Contact for the positive end of an AAA cell in a toy's moulded battery bay. Datum: the bay's floor at the end wall, on the cell's centre line.

The wall has a slot 6.8 mm wide and 0.4 mm deep that holds a plate over the lowest 3 mm. Under it a slit 2.8 mm wide goes through the 1.2 mm floor to the room below, where a 28 AWG lead must be soldered on. The cell's axis is 5.2 mm up, and its cap is about 3.8 mm wide and 0.8 to 1.2 mm long. Ribs on both sides, 3.4 mm from the centre, stop the cell's shoulder 1.75 mm from the wall. The door is 12 mm up at this wall.

A spring at the far end presses the cell on with about 4 N. Current reaches 1 A. The contact must not pull out with the cell. 50,000 a year.

The ribs settle the shape. A cap of 0.8 mm on a flat 0.3 mm plate would need the shoulder 1.1 mm from the wall, but the ribs stop it at 1.75 mm, so the cell would never touch. A dimple 0.7 mm high brings the contact out to 1.0 mm, and even the shortest cap reaches it. Its top is 3 mm wide, in line with the cell.

The plate is stamped from 0.3 mm brass, which conducts well, solders easily and folds without cracking; nickel keeps its face clean. It is 6.6 mm wide for the slot and 8.2 mm high, enough to back the whole cap. The upper corners are cut off.

A 2.4 mm lug passes the slit and is folded 60 degrees under the floor, which locks the plate in. A 1 mm hole in the lug takes the lead for soldering.

The model, in build123d:

```python
"""Plus contact."""

import math
from build123d import *

CELL_D = 10.3
CONTACT_T, CONTACT_W, CONTACT_H, CONTACT_GRIP = 0.3, 6.6, 8.2, 3
DIMPLE_D, DIMPLE_H, LUG_W, LUG_L, LUG_HOLE, LUG_HOLE_D = 3, 0.7, 2.4, 4, -2.9, 1
LUG_ROOT, LUG_R, LUG_FOLD = 1, 0.3, 60
LUG_KNEE = math.radians(LUG_FOLD) * (LUG_R + CONTACT_T / 2)
LUG_AXIS = Axis((0, -LUG_ROOT, CONTACT_T + LUG_R), (-1, 0, 0))
ON_BASE = (Align.CENTER, Align.CENTER, Align.MIN)


def contact_outline(pitch=0):
    """A contact plate standing on y = 0, with its lug below. With a pitch it bridges two cells."""
    half = (CONTACT_W + pitch) / 2
    side = [(LUG_W / 2 - 0.5, -LUG_L), (LUG_W / 2, 0.5 - LUG_L), (LUG_W / 2, 0), (half - 0.3, 0), (half, 1.2), (half, CONTACT_GRIP),
            (half - 0.3, CONTACT_GRIP + 1), (half - 0.3, CONTACT_H - 1), (half - 1.3, CONTACT_H)]
    return side + [(-x, y) for x, y in reversed(side)]


def contact_blank(pitch=0, dimple=None):
    """As stamped, with the lug straight."""
    with BuildPart() as p:
        with BuildSketch() as blank:
            Polygon(*contact_outline(pitch), align=None)
            fillet(blank.vertices(), CONTACT_T / 2)
            if not pitch:
                with Locations((0, LUG_HOLE)):
                    Circle(LUG_HOLE_D / 2, mode=Mode.SUBTRACT)
        extrude(amount=CONTACT_T)
        if dimple is not None:
            with Locations((dimple, CELL_D / 2, CONTACT_T)):
                Cone(DIMPLE_D / 2 + DIMPLE_H, DIMPLE_D / 2, DIMPLE_H, align=ON_BASE)
            with Locations((dimple, CELL_D / 2, 0)):
                Cone(DIMPLE_D / 2 + DIMPLE_H, DIMPLE_D / 2, DIMPLE_H, align=ON_BASE, mode=Mode.SUBTRACT)
    return p.part


def folded(shape):
    return shape.moved(Pos(0, LUG_KNEE)).rotate(LUG_AXIS, LUG_FOLD)


pitch = 0
dimple = 0

blank = contact_blank(pitch, dimple)
with BuildPart() as p:
    add(blank)
    split(bisect_by=Plane.XZ.offset(LUG_ROOT), keep=Keep.BOTTOM)
    revolve(p.faces().sort_by(Axis.Y)[0], LUG_AXIS, LUG_FOLD)
    add(folded(blank.split(Plane.XZ.offset(LUG_ROOT + LUG_KNEE))))

result = p.part
```
